Under a trolley's 20 mm thick steel bar hangs the piece that a robot's funnel catches as it drives in. Depths count down from the bar's underside. The funnel's walls begin at 20 mm and need a round face 24 mm across, which they push sideways with 570 N at 30 mm. Screw heads stand 2.2 mm proud of those walls from 47 to 55 mm. An inductive sensor, 18 mm across with 5 mm range, stands 1 mm proud of one wall, centred at 69 mm, and must see the piece when it is home. The robot's highest cover passes at 99 mm. The bar has a 10.5 mm hole for fixing from above, and a worn piece must be replaceable. 150 a year.

Two depths ask for two diameters. Down to 38 mm the pin is 24 mm thick and bears on the funnel. Below a short cone it goes on as an 18 mm tail, which stands 3 mm off the wall: 0.8 mm clear of the screw heads, and about 2 mm from the sensor, well inside its range.

The tail ends at 83 mm. That covers the sensor's whole face, down to 78 mm, and leaves 16 mm over the robot's cover.

It is turned from free-cutting steel in one piece and blackened, as paint would wear off in the funnel. It isn't welded, so the lead in the steel does no harm. An M10 screw through the bar holds it, in a hole drilled 22 mm deep. At the bar the push gives 570 × 30 = 17 Nm, and the drilled section of 1,316 mm³ sees 13 MPa.

The part in CadQuery (millimetres):

```python
"""Guide pin. Its top face, under the bar, is at z = 0."""

import cadquery as cq

PEG_D = 24
PEG_L = 38
PEG_TAIL = (18, 45)
PEG_TAPPED = 22


r, t, end = PEG_D / 2, PEG_TAIL[0] / 2, -PEG_L - PEG_TAIL[1]

result = (
    cq.Workplane("XZ")
    .polyline([(0, end), (t - 1, end), (t, end + 1), (t, -PEG_L - 3), (r, -PEG_L), (r, 0), (0, 0)])
    .close()
    .revolve(360, (0, 0), (0, 1))
    .faces(">Z")
    .workplane(origin=(0, 0, 0))
    .hole(10, PEG_TAPPED)
)
```
